Core of a micro servo: it locates motor, sensor and gear pins. 50,000 a year. Datum, mm: frame face z=0, output end x=0, mid-plane y=0; axes along z.
- Frame opening 20.5x8.8.
- Sensor, x=4.7: body Ø6, z −5.3 to −2.7, key 1.2 wide, to radius 3.4 at −x; shaft Ø1.5, turning, side load 10 N.
- Motor, x=16.4: Ø6, top z −2.7, boss Ø3x0.8.
- Pins: Ø0.8, x=9.2, foot z −3.5; Ø0.6, x=13.7, foot z −2.25. Their gears start at z −1.3.
- Wheels at x=9.2: Ø7.06, z −1.3 to −0.5, with a Ø0.65 gate stub on its underside at radius 2; Ø7.04, z 2.05 to 3.45.
- Output gear: underside z 3.7; pushes must bypass the sensor.
- Top cover: from z=0, inner faces 0.6 inside the 20.2x8.5 outline.
- Bottom cover: from z −8.4, rebate 0.33 inside it, 0.7 deep.
- Board 10.8x6.8, centre x=7.75, top z −9.1; keep it down.
- Ø1 screws pass (1.1, −3.15) and (19.1, 3.15); both covers fill these corners to radius 1.05 round the screw.
- Axes within 0.02; dust stays out.

Four axes within 0.02 mm decide the layout: one deck, 1.2 mm thick, carries every seat, so a single mould insert forms them all. The part is moulded in PA6 with 0.7 mm side walls.

- The motor's boss is pressed into a 2.98 mm seat. The can's pocket is 6.1 mm, so the boss sets the axis and glue only holds.
- The sensor's pocket leaves 0.15 mm a side. The body centres itself on its shaft, which runs in a 1.53 mm bore.
- The pins press into blind seats with lead-ins. Pads at z −1.35 carry the gears.
- A pedestal up to z 3.6 takes a push on the output gear. It is open 55° each way toward x = 9.2, where both wheels pass within 1 mm of the shaft's axis.
- A 7.3 mm well clears the low wheel.
- A 0.4 mm spigot and a 0.5 mm lip close the joints to dust. The spigot stops beside the low wheel.
- Four ribs end 0.2 mm above the board.

CAD program (CadQuery, mm):

```python
"""Middle case."""

from math import cos, radians, sin
import cadquery as cq

LENGTH, WIDTH, CORNER = 20.2, 8.5, 0.7
MIDDLE = LENGTH / 2
DRAFT = 0.6
SEAM_Z = -8.4
SEAM_BREAK = 0.1
EDGE = 0.2
WALL, SIDE_WALL = 0.6, 0.7  # top cover and floors; middle case and bottom cover
CORE_OUT_WIDTH, CORNER_CORE_D, CORNER_CORE_INSET, GLUE_WELL = 6.6, 1.1, 1.4, (1.8, 2.0)
FIT = 0.05  # play a side at spigot and lip
LIP = 0.32
LIP_HEIGHT = 0.5
LIP_LEAD_IN = 0.15
SPIGOT_WALL, SPIGOT_Z, SPIGOT_BREAK = 0.55, 0.4, 4.2  # the spigot is broken off beside gear 2
DECK_TOP, DECK_UNDER, SHELF_Z = -1.5, -2.7, -5.3
RIB = (0.7, 1.1)
ROOT_R = 0.15
SCREW_INSET, POST_R = 1.1, 1.05
SCREW_PLACES = [(SCREW_INSET, SCREW_INSET - WIDTH / 2), (LENGTH - SCREW_INSET, WIDTH / 2 - SCREW_INSET)]
CASE_SCREW_CLEAR = 1.15
STAGES = [(0.15, 10, 26, 1.91, 4.12), (0.18, 12, 38, 2.67, 7.06), (0.18, 12, 38, 2.67, 7.06), (0.25, 9, 27, 2.93, 7.04), (0.3, 8, 22, 3.2, 6.94)]
CENTRES = [module * (pinion + wheel) / 2 for module, pinion, wheel, *_ in STAGES]
OUTPUT_X = 4.7
PIN_B_X = OUTPUT_X + CENTRES[4]
PIN_A_X = PIN_B_X + CENTRES[1]
MOTOR_X = PIN_A_X + CENTRES[0]
PIN_A_D = 0.6
PIN_B_D = 0.8
PIN_PRESS = 0.02
RUN_PLAY = 0.03
FACE_GAP = 0.05
END_PLAY = 0.2
PIN_A_Z = -2.25
PIN_B_Z = -3.5
WHEEL_2 = (-1.3, -0.5)
OUTPUT_WHEEL = (3.7, 6.05)
PAD_D = 1.8
PAD_Z = WHEEL_2[0] - FACE_GAP
WELL_R = 3.65  # room for gear 2 in the middle case
GATE_WAY_R, GATE_WAY_DEPTH = 2.6, 0.25  # a ring in the deck clears the stub of gear 2's gate
LEAD_IN = 0.1
LEAD_IN_DEPTH = 0.3
POCKET_LEAD_IN, POCKET_LEAD_IN_DEPTH = 0.2, 0.5
PEDESTAL_Z = OUTPUT_WHEEL[0] - END_PLAY / 2
PEDESTAL_R, PEDESTAL_OPEN, PEDESTAL_RELIEF_Z = 1.7, 55, -0.5  # takes a push on the horn; open by so many degrees each way toward pin B
MOTOR_D = 6.0
MOTOR_Z = DECK_UNDER
GLUE_GAP = 0.05
MOTOR_PILOT_D = 3.0
POT_D = 6.0
POT_KEY = (0.8, 1.2)
POT_FLOAT = 0.15  # a side; the body centres itself on its shaft, and glue fills the gap
POT_SHAFT_D = 1.5
BOARD_WIDTH = 6.8
BOARD_RIBS_X = (7.0, 12.0)


def level(z):
    return cq.Workplane("XY", origin=(0, 0, z))


def polar(radius, angle):
    return radius * cos(radians(angle)), radius * sin(radians(angle))


def cylinder(x, y, radius, start, end):
    return level(start).moveTo(x, y).circle(radius).extrude(end - start)


def cone(x, z, bottom_r, top_r, height):
    return cq.Solid.makeCone(bottom_r, top_r, height, cq.Vector(x, 0, z))


def rounded_block(x, y, length, width, radius, start, end, taper=0):
    outline = cq.Sketch().rect(length, width).vertices().fillet(radius).reset()
    return cq.Workplane("XY", origin=(x, y, start)).placeSketch(outline).extrude(end - start, taper=taper)


def case_block(start, end, inset=0.0, post_r=None, taper=0):
    """The case between two heights, less the two screw posts if their radius is given."""
    block = rounded_block(MIDDLE, 0, LENGTH - 2 * inset, WIDTH - 2 * inset, max(CORNER - inset, EDGE), start, end, taper)
    if post_r:
        for (x, y), way in zip(SCREW_PLACES, (-1, 1)):
            block = block.cut(rounded_block(x + way * post_r, y + way * post_r, 4 * post_r, 4 * post_r, post_r, start, end, -taper))
    return block


def pot_outline(play=0.0):
    return (
        cq.Sketch()
        .circle((POT_D + play) / 2)
        .push([(-POT_D / 2, 0)])
        .rect(POT_KEY[0] + play, POT_KEY[1] + play)
        .reset()
        .clean()
    )


def middle_case_room():
    """The room under the deck, with the pockets of potentiometer and motor."""
    rim_z = SEAM_Z - LIP_HEIGHT
    throat_z = SHELF_Z + POCKET_LEAD_IN_DEPTH
    room = case_block(rim_z, SHELF_Z, SIDE_WALL, POST_R, DRAFT).faces(">Z").edges().fillet(ROOT_R)
    # the potentiometer's pocket; its mouth and its key slot flare
    pocket = pot_outline(2 * POT_FLOAT)
    room = room.union(
        cq.Workplane("XY", origin=(OUTPUT_X, 0, SHELF_Z))
        .placeSketch(
            pot_outline(2 * (POT_FLOAT + POCKET_LEAD_IN)),
            pocket.moved(cq.Location(cq.Vector(0, 0, POCKET_LEAD_IN_DEPTH))),
        )
        .loft(ruled=True)
    )
    room = room.union(cq.Workplane("XY", origin=(OUTPUT_X, 0, throat_z)).placeSketch(pocket).extrude(DECK_UNDER - throat_z))
    # the motor's pocket; its mouth flares away from the end wall
    room = room.union(
        level(SHELF_Z - ROOT_R)
        .moveTo(MOTOR_X - POCKET_LEAD_IN, 0)
        .circle(MOTOR_D / 2 + GLUE_GAP + POCKET_LEAD_IN)
        .workplane(offset=POCKET_LEAD_IN_DEPTH + ROOT_R, origin=(0, 0, 0))
        .moveTo(MOTOR_X, 0)
        .circle(MOTOR_D / 2 + GLUE_GAP)
        .loft(ruled=True)
    )
    room = room.union(cylinder(MOTOR_X, 0, MOTOR_D / 2 + GLUE_GAP, throat_z, MOTOR_Z))
    # lead-ins of the sensor shaft's bearing and of the motor's seat
    for x, d, flare in ((OUTPUT_X, POT_SHAFT_D + RUN_PLAY, LEAD_IN_DEPTH), (MOTOR_X, MOTOR_PILOT_D - PIN_PRESS, 1.5 * LEAD_IN)):
        room = room.union(cq.Workplane(obj=cone(x, DECK_UNDER, d / 2 + flare, d / 2, LEAD_IN_DEPTH)))
    # the corners without a screw are cored out; the motor's takes its glue
    room = room.union(
        cylinder(CORNER_CORE_INSET, WIDTH / 2 - CORNER_CORE_INSET, CORNER_CORE_D / 2, SHELF_Z - 2 * ROOT_R, DECK_UNDER)
    )
    room = room.union(
        rounded_block(
            LENGTH - SIDE_WALL - LEAD_IN - GLUE_WELL[0] / 2,
            SIDE_WALL + LEAD_IN - WIDTH / 2 + GLUE_WELL[1] / 2,
            *GLUE_WELL,
            2 * ROOT_R,
            SHELF_Z - 2 * ROOT_R,
            MOTOR_Z,
        )
    )
    # core-out between the pockets, round the boss of pin B
    core_start = OUTPUT_X + POT_D / 2
    core_out = (
        level(SHELF_Z)
        .moveTo((core_start + PIN_A_X) / 2, 0)
        .rect(PIN_A_X - core_start, CORE_OUT_WIDTH)
        .extrude(DECK_UNDER - SHELF_Z)
    )
    for x, d in ((OUTPUT_X, POT_D + 2 * POT_FLOAT), (PIN_B_X, PIN_B_D), (MOTOR_X, MOTOR_D + 2 * GLUE_GAP)):
        core_out = core_out.cut(cylinder(x, 0, d / 2 + SIDE_WALL, SHELF_Z, DECK_UNDER))
    room = room.union(core_out)
    # ribs that keep the board on its ledges
    ribs = (
        level(DECK_UNDER)
        .pushPoints([(x, way * BOARD_WIDTH / 2) for x in BOARD_RIBS_X for way in (-1, 1)])
        .rect(*RIB)
        .extrude(rim_z - DECK_UNDER, taper=DRAFT)
    )
    return room.cut(ribs)


case = case_block(SEAM_Z, 0, taper=DRAFT).faces(">Z").edges().chamfer(SEAM_BREAK)
# the top cover's spigot, round a deck that is sunk for the lowest gears
case = case.union(case_block(0, SPIGOT_Z, WALL + FIT, POST_R + FIT).faces(">Z").edges().chamfer(LIP_LEAD_IN))
case = case.cut(
    case_block(DECK_TOP, SPIGOT_Z, WALL + FIT + SPIGOT_WALL, POST_R + FIT + SPIGOT_WALL)
    .union(cylinder(PIN_B_X, 0, WELL_R, DECK_TOP, SPIGOT_Z))
)
case = case.cut(level(0).moveTo(PIN_B_X, 0).rect(SPIGOT_BREAK, WIDTH).extrude(SPIGOT_Z))
case = case.cut(cylinder(PIN_B_X, 0, GATE_WAY_R, DECK_TOP - GATE_WAY_DEPTH, DECK_TOP))
# thrust pads of gears 1 and 2, and the output gear's pedestal
for x in (PIN_A_X, PIN_B_X):
    case = case.union(cylinder(x, 0, PAD_D / 2, DECK_TOP - GATE_WAY_DEPTH, PAD_Z))
open_x, open_y = polar(3 * PEDESTAL_R, PEDESTAL_OPEN)
opening = (
    level(DECK_TOP)
    .polyline([(OUTPUT_X, 0), (OUTPUT_X + open_x, -open_y), (OUTPUT_X + open_x, open_y)])
    .close()
    .extrude(PEDESTAL_Z - DECK_TOP, taper=-DRAFT)
)
pedestal = (
    level(DECK_TOP)
    .moveTo(OUTPUT_X, 0)
    .circle(PEDESTAL_R)
    .extrude(PEDESTAL_Z - DECK_TOP, taper=DRAFT)
    .cut(opening)
)
case = case.union(pedestal)
case = case.cut(
    cone(OUTPUT_X, PEDESTAL_RELIEF_Z, POT_SHAFT_D / 2 + LEAD_IN, POT_SHAFT_D / 2 + 1.5 * LEAD_IN, PEDESTAL_Z - PEDESTAL_RELIEF_Z)
)
# lip for the bottom cover
case = case.union(
    case_block(SEAM_Z - LIP_HEIGHT, SEAM_Z, SIDE_WALL - LIP, POST_R + FIT).faces("<Z").edges().chamfer(LIP_LEAD_IN)
)
case = case.cut(middle_case_room())
# the sensor shaft's bearing, the motor's seat, pin seats and screw holes
for x, d in ((OUTPUT_X, POT_SHAFT_D + RUN_PLAY), (MOTOR_X, MOTOR_PILOT_D - PIN_PRESS)):
    case = case.cut(cylinder(x, 0, d / 2, DECK_UNDER, PEDESTAL_RELIEF_Z))
for x, d, z in ((PIN_A_X, PIN_A_D, PIN_A_Z), (PIN_B_X, PIN_B_D, PIN_B_Z)):
    case = case.cut(cylinder(x, 0, (d - PIN_PRESS) / 2, z, PAD_Z))
    case = case.cut(cone(x, PAD_Z - LEAD_IN_DEPTH, d / 2 - LEAD_IN, d / 2 + LEAD_IN, LEAD_IN_DEPTH))
for x, y in SCREW_PLACES:
    case = case.cut(cylinder(x, y, CASE_SCREW_CLEAR / 2, SEAM_Z, 0))

result = case
```
